In a humanoid's neck this part stands on the actuator that turns the head and carries the one that nods it, 40 a year. Taking the crossing of the two axes as datum, the turning output faces up 59 mm below, with an 8 mm spigot and four M3 threads on an 18 mm circle; the nodding actuator, 46 mm across and 44 mm long, has its mounting plane 23 mm to the left, its body to the right of that, a 29 mm pilot, four M3 threads on a 38 mm circle and an output face 6 mm further left. Two half shells, 82 mm across inside, close round the part and are screwed to it with M3 at front and rear, 26 mm from the upright axis and 56 mm below the datum, and either actuator, like a third one above them that tilts the head sideways, can load it with 5.5 N m.

With only 5.5 N m to carry, 6061 is strong enough and machines easily. The part is an angle, milled from a block: the underside first, which is the seat on the turning output, then the inside, and with it the nodding actuator's seat, from both sides with a 6 mm corner.

The upright is 5 mm thick, which leaves 1 mm before the nodding output, and its screw heads are sunk. It is 52 mm wide at the foot, so the peak torque of the sideways tilt bends it to 5,500 / (52 × 5² / 6) = 25 MPa. Beside the pilot only 52 − 29 = 23 mm are left, and there the same torque gives at most 5,500 / (23 × 5² / 6) = 57 MPa, far under the 240 MPa or more at which 6061-T6 yields.

The base is 6 mm thick, since it also takes the shells' M3 threads in its front and rear edges. It is 52 mm deep, and those edges therefore lie just where the shells' screws arrive. Its two free corners are rounded by 8 mm. The farthest corners, on the upright, are 38 mm from the axis and stay inside the shells' 41 mm.

The model, in CadQuery:

```python
"""Neck yoke. From the yaw output to the pitch actuator."""

import math
import cadquery as cq

NECK_Z = 1440
PLAY = 0.03  # a pilot is this much smaller than its bore
BREAK = 0.5  # lead-in on pilots and seats
CORNER = 6  # inside corners of milled links
PITCH = {2: 0.4, 2.5: 0.45, 3: 0.5, 4: 0.7, 5: 0.8, 6: 1, 8: 1.25, 10: 1.5}
CLEARANCE = {2: 2.4, 2.5: 2.9, 3: 3.4, 4: 4.5, 5: 5.5, 6: 6.6, 8: 9}
HEAD = {2: (3.8, 1.5), 2.5: (4.5, 2), 3: (5.5, 2.5), 4: (7, 3), 5: (8.5, 4), 6: (10, 5), 8: (13, 6)}  # ISO 4762: head diameter, key

NECK_FACE = 1375
SERVO_D = 46
SERVO_HUB = 26
SERVO_PLATE = 5
SERVO_PCD = 38
SERVO_OUT = 18
YOKE = 6
NECK_PITCH_FACE = 23


def thread_depth(m):
    return round(2 * m + 0.3 + 1.5 * PITCH[m], 1)


def tapped(m, origin):
    """The room of a blind tapped hole along +y, with the drill's run-on and point."""
    depth, core = thread_depth(m), m - PITCH[m]
    floor = depth + 2 * PITCH[m]
    tip = floor + core / 2 / math.tan(math.radians(70))
    return (
        cq.Workplane("XY", origin=origin)
        .polyline([(0, 0), (m / 2, 0), (m / 2, depth), (core / 2, depth), (core / 2, floor), (0, tip)])
        .close()
        .revolve(360, (0, 0), (0, 1))
    )


def sink_of(m):
    return m + 0.2


SERVO_FACE = SERVO_PLATE + 1

r, low, out = SERVO_D / 2 + 3, NECK_FACE - NECK_Z + SERVO_FACE, NECK_PITCH_FACE + SERVO_PLATE

yoke = (
    cq.Workplane("XZ")
    .polyline([(-16, low), (out, low), (out, r), (NECK_PITCH_FACE, r), (NECK_PITCH_FACE, low + YOKE), (-16, low + YOKE)])
    .close()
    .extrude(r, both=True)
    .edges(cq.selectors.NearestToPointSelector((NECK_PITCH_FACE, 0, low + YOKE)))
    .fillet(CORNER)
)
front = (
    cq.Workplane("YZ", origin=(-20, 0, 0))
    .moveTo(-r, low)
    .lineTo(r, low)
    .lineTo(r, 0)
    .threePointArc((0, r), (-r, 0))
    .close()
    .extrude(60)
)
yoke = yoke.intersect(front).edges("|Z and <X").fillet(8)

# yaw output
yoke = (
    yoke.copyWorkplane(cq.Workplane("XY", origin=(0, 0, low + YOKE)))
    .hole(8.02, YOKE)
    .polarArray(SERVO_OUT / 2, 45, 360, 4)
    .hole(CLEARANCE[3], YOKE)
    .edges(cq.selectors.BoxSelector((-1, -1, low - 1), (1, 1, low + 1)))
    .chamfer(0.3)
)

# pitch actuator
yoke = (
    yoke.copyWorkplane(cq.Workplane("YZ", origin=(out, 0, 0)))
    .hole(SERVO_HUB + 3 + PLAY, SERVO_PLATE)
    .polarArray(SERVO_PCD / 2, 45, 360, 4)
    .cboreHole(CLEARANCE[3], HEAD[3][0] + 0.5, sink_of(3), SERVO_PLATE)
    .edges(cq.selectors.BoxSelector((NECK_PITCH_FACE - 1, -1, -1), (NECK_PITCH_FACE + 1, 1, 1)))
    .chamfer(BREAK)
)

# posts of the neck shell
post = tapped(3, (0, -r, NECK_FACE + 9 - NECK_Z))
yoke = yoke.cut(post).cut(post.mirror("XZ"))

result = yoke
```
